Four cables enter a robot's connector box from the base behind it. One piece must hold their rubber grommet and also keep the box on the base while its outer panel is off.

Requirements:
- It spans the box, between steel walls 146.4 mm apart, and is joined to them for good.
- The base has two M5 threads, 65 mm either side of the box's middle. They set the height datum; there is room for 36 mm below them and 60 mm above.
- The grommet snaps into a window of 76 × 36 mm with 12 mm corners, in a 3 mm wall. Its flange covers 81 × 41 mm. Its middle is at the threads' height, 10 mm left of the box's middle as seen from the open end.
- A fitter may pull on the cables with 100 N.
- No edge may cut the rubber.
- 300 a year, indoors.

The grommet wants a 3 mm wall and the box's walls are steel, so this is a flat S235 plate of 3.04 mm, laser cut and welded in at both ends. It is 146.4 mm long to fill the box and 54 mm high. That leaves 9 mm strips above and below the window, and 6.5 mm of plate beyond the grommet's flange.

The weakest section is across the window. A 100 N pull over the 130 mm between the screws gives 100 × 130 / 4 = 3250 N mm on 18 × 3.04² / 6 = 28 mm³, or 117 N/mm² against 235 at yield. The welds at the ends lower it further.

The screw holes are Ø5.5. The nearer one is 14 mm from the window, edge to edge, so an M5 head clears the grommet's flange. Tumbling rounds the laser's edges before the rubber goes in.

The part in build123d (millimetres):

```python
"""Relief plate. The origin lies midway between the screws, on the face toward the base. Seen from the box's open end, Y points right and X down."""

from build123d import *

CLEAR = {3: 3.4, 4: 4.5, 5: 5.5, 6: 6.6, 8: 9, 10: 11, 12: 13.5, 16: 18}
BOX_W = 152.4
BOX_WALL = 3
RELIEF = (54, BOX_W - 2 * BOX_WALL, 3.04)
RELIEF_Y = -10
NECK_SCREW_Y = 65
WAY = (36, 76)

with BuildPart() as plate:
    with BuildSketch():
        Rectangle(*RELIEF[:2])
        with Locations((0, RELIEF_Y)):
            RectangleRounded(*WAY, 12, mode=Mode.SUBTRACT)
        with Locations((0, -NECK_SCREW_Y), (0, NECK_SCREW_Y)):
            Circle(CLEAR[5] / 2, mode=Mode.SUBTRACT)
    extrude(amount=RELIEF[2])

result = plate.part
```
